- A compound gear between a motor's worm and a wheel's axle gear, in a palm-sized toy.
- It turns freely on a fixed steel pin, 1.5 mm in diameter. Heights run along the pin from the case's parting plane.
- Worm: acetal, single start, module 0.4, pitch diameter 4.8, axis 8.0 mm from the pin at height 0.
- Axle gear: acetal, 31 teeth, module 0.4, 20°, profile shift −0.3, axis 8.4 mm away, teeth from height 1.5 to 3.5.
- Room: radius 6.3; a pad 3.6 mm across at −0.9 and a wall at 4.2. Round the pad the case lies at −1.5.
- Torque: 2.3 mN m running, 6.4 with the motor stalled; about 720 rpm.
- Greased for life; 200,000 a year.

The centre distances fix 28 teeth for the worm and 11 for the axle gear. Both toothings are moulded in one nylon piece, so no joint between them can slip. Nylon also runs well against acetal.

The worm wheel's teeth are straight, not helical, so the gear pulls from the mould without turning. With a 4.8° worm they touch on a small patch, acceptable at this load: 6.4 mN m at a 5.6 mm radius is 1.1 N. The wheel is 1.9 mm wide.

Eleven teeth would be undercut, so the pinion has a profile shift of +0.3, which matches its mate. At stall it carries 6.4 / 2.2 = 2.9 N, roughly 12 MPa at the tooth root. It is 2.8 mm wide and overlaps its mate at both ends.

The bore is 1.6 mm. A 3.4 mm hub stands 0.2 proud of the pinion and takes the end thrust, with 0.2 mm of end play in all. The gate sits on the worm wheel's face, outside the pad.

The part in CadQuery (millimetres):

```python
"""Middle gear."""

import math
import cadquery as cq

PLAY = 0.1  # of a steel shaft in a moulded bush
LEAD_IN = 0.3
MODULE, BACKLASH, SHIFT = 0.4, 0.08, 0.3
WORM_WHEEL_TEETH = 28
PINION_TEETH = 11
END_PLAY = 0.1
GATE_ROOM = 0.7  # a gate's vestige stands up to 0.5 proud: it has this room beside the pad that the gated face runs on
SHAFT_D = 1.5
GEAR_ROOM = (-1.5, 4.2)
WORM_WHEEL_FACE = GEAR_ROOM[0] + GATE_ROOM


def polar(r, degrees):
    return r * math.cos(math.radians(degrees)), r * math.sin(math.radians(degrees))


def bore(d, mouth, floor):
    """A hole from mouth to floor, here right through the gear, with a lead-in at its mouth."""
    r = d / 2
    return (
        cq.Workplane("XZ")
        .polyline([
            (0, mouth),
            (r + LEAD_IN * math.tan(math.radians(40)), mouth),
            (r, mouth + LEAD_IN),
            (r, floor),
            (0, floor),
        ])
        .close()
        .revolve(360, (0, 0, 0), (0, 1, 0))
    )


def gear_outline(teeth, z, shift=0.0):
    """Involute teeth of 20 degrees, the first on the x axis, drawn at z."""
    pitch, angle = MODULE * teeth / 2, math.radians(20)
    base, root, tip = pitch * math.cos(angle), pitch + MODULE * (shift - 1.25), pitch + MODULE * (shift + 0.95)
    involute = lambda a: math.tan(a) - a
    thick = MODULE * (math.pi / 2 + 2 * shift * math.tan(angle)) - BACKLASH
    half = lambda r: math.degrees(thick / (2 * pitch) + involute(angle) - involute(math.acos(min(base / r, 1))))
    radii = (root, pitch + MODULE * shift, tip)
    outline = cq.Workplane("XY", origin=(0, 0, z)).moveTo(*polar(root, -half(root)))
    for k in range(teeth):
        at = 360 * k / teeth
        rising, falling = [polar(r, at - half(r)) for r in radii], [polar(r, at + half(r)) for r in reversed(radii)]
        if k:
            outline = outline.lineTo(*rising[0])
        outline = outline.threePointArc(*rising[1:]).lineTo(*falling[0]).threePointArc(*falling[1:])
    return outline.close()


low, high = WORM_WHEEL_FACE, GEAR_ROOM[1] - END_PLAY
worm_wheel = gear_outline(WORM_WHEEL_TEETH, low).extrude(1.1 - low)
pinion = gear_outline(PINION_TEETH, 1.1, SHIFT).extrude(high - 0.2 - 1.1)
hub = cq.Workplane("XY").circle(3.4 / 2).extrude(high)

result = worm_wheel.union(pinion).union(hub).cut(bore(SHAFT_D + PLAY, low, high))
```
